- Joins a pump's electronic drive to the water-cooled body above it, and carries the drive's heat and protective earth across.
- Angles run from +x, radii from the pump's axis.
- Above: flat body, 234 mm across, with M6 threads at 94 mm radius, every 60° from 0°. Its water loop has a radius of 46 mm.
- Below: the drive case hangs by its flat rim, 112 to 117 mm in radius and wider at the screws. M4 screws come up through it at 110 mm radius, at −94, −45, 24, 76, 128 and 180°.
- A 227 × 1.5 mm O-ring must seal the rim to IP54.
- Two cables pass through in M12 × 1.5 glands, 77 mm out along the −81° line and 11 mm to either side of it. They stand 22 mm above the plate, in a pocket of the body that is 48 mm wide and runs outward from 62 mm radius.
- Heat: about 70 W, assumed as 5% of 1,350 W.
- Annual quantity: 600.

Heat enters at the rim and leaves near the water loop, so the plate must conduct well. In aluminium 6061-T6, 16 mm thick, the way inward costs about ln(114 / 46) / (2π × 167 × 0.016) = 0.054 K/W, or 4 K at 70 W. The metal stays bare, because a coating would break the earth path.

The plate is turned to the body's 234 mm and then drilled. It is screwed to the body first. The six M6 heads sink 7 mm into its underside, so the drive can close over them, and 9 mm of metal remains under each head.

The M4 threads for the case are 9 mm deep and blind. The O-ring's groove is turned into the plate at 113.7 to 115.7 mm radius, so the case needs only a flat rim. At 1.15 mm deep it squeezes the ring by 23%. The ring alone doesn't give IP54, though: it runs outside the M4 screws, whose holes lead from the open air to the joint within it, and the M6 holes open into the drive from the unsealed joint above. All twelve screws are therefore fitted with an unbroken ring of silicone sealant under their heads, renewed whenever they are undone. It is a neutral-cure grade, as the acetic acid from the common kind could corrode the electronics, and it is kept off the joint faces, which carry the heat and the earth. The gland threads go right through, to let the cables pass.

The model, in build123d:

```python
"""Cooling plate."""

from collections import namedtuple
from math import dist
from build123d import *

PLATE_Z = 66
BODY_Z = 82
PLATE_H = BODY_Z - PLATE_Z
BODY_R = 117
EDGE_BREAK = 0.3  # not applied here: the plate's outer edges get 0.5
COVER_A = -81
Thread = namedtuple("Thread", "d pitch seal cord", defaults=(0, 1.5))  # seal, cord: its O-ring
M4 = Thread(4, 0.7)
M12 = Thread(12, 1.5)
POCKET_R = 62
CASE_BOLT_R = 110
CASE_GROOVE = (113.7, 115.7, 1.15)
UP = (Align.CENTER, Align.CENTER, Align.MIN)
FLIP = Rot(180, 0, 0)


def around(r, z, angles):
    return [Rot(0, 0, a) * Pos(r, 0, z) for a in angles]


CASE_ANGLES = (-94, -45, 24, 76, 128, 180)
CASE_BOLTS = [p * FLIP for p in around(CASE_BOLT_R, 0, CASE_ANGLES)]
PLATE_BOLTS = [p * FLIP for p in around(94, 0, range(0, 360, 60))]
GLANDS = [Rot(0, 0, COVER_A) * Pos(POCKET_R + 15, y, PLATE_H) for y in (-11, 11)]
Drilling = namedtuple("Drilling", "places d depth thread tapped flat lead_in", defaults=(None, 0, False, None))


def tapped(places, thread, depth, beyond=3):
    return Drilling(places, round(thread.d - thread.pitch, 1), depth + beyond, thread, depth)


def seat(places, d, depth, above=0):
    """A flat-bottomed counterbore or spot face, begun `above` its place."""
    return Drilling([p * Pos(0, 0, above) for p in places], d, depth + above, flat=True)


def counterbored(places, d, thickness, head_d, head_h):
    return [seat(places, head_d, head_h), Drilling(places, d, thickness + 0.3)]


PLATE_HOLES = [*counterbored(PLATE_BOLTS, 6.6, PLATE_H, 11, 7), tapped(CASE_BOLTS, M4, 9)]  # screws fitted with sealant under their heads
GLAND_HOLES = [tapped(GLANDS, M12, PLATE_H + 3, 1)]


def drill(table):
    """Cuts a table of holes into the part that is being built."""
    for hole in table:
        r = hole.d / 2
        mouth = [(hole.thread.d / 2, 0), (hole.thread.d / 2, -hole.tapped), (r, -hole.tapped)] if hole.thread else [(r, 0)]
        mouth = [(r + hole.lead_in[0], 0), (r, -hole.lead_in[1])] if hole.lead_in else mouth
        point = 0 if hole.flat or r > 13 else 0.6 * r
        cutter = Solid.revolve(half_section((0, 0), *mouth, (r, -hole.depth), (0, -hole.depth - point)), 360, Axis.Z)
        add([place * cutter for place in hole.places], mode=Mode.SUBTRACT)


def break_corners(section, corners):
    chamfer([v for v in section.vertices() if any(dist((v.X, v.Y), corner) < 0.01 for corner in corners)], EDGE_BREAK)


def half_section(*corners, broken=()):
    """The half section of a round piece, from (radius, z) corners."""
    with BuildSketch(Plane.XZ, mode=Mode.PRIVATE) as section:
        Polygon(*corners, align=None)
        if broken:
            break_corners(section, broken)
    return section.sketch.face()


def face_groove(inner, outer, depth, z):
    return [(inner, z), (inner, z + depth), (outer, z + depth), (outer, z)]


with BuildPart() as plate:
    Cylinder(BODY_R, PLATE_H, align=UP)
    chamfer(plate.edges().filter_by(GeomType.CIRCLE), 0.5)
    revolve(half_section(*face_groove(*CASE_GROOVE, 0)), mode=Mode.SUBTRACT)
    drill(PLATE_HOLES + GLAND_HOLES)

result = plate.part
```
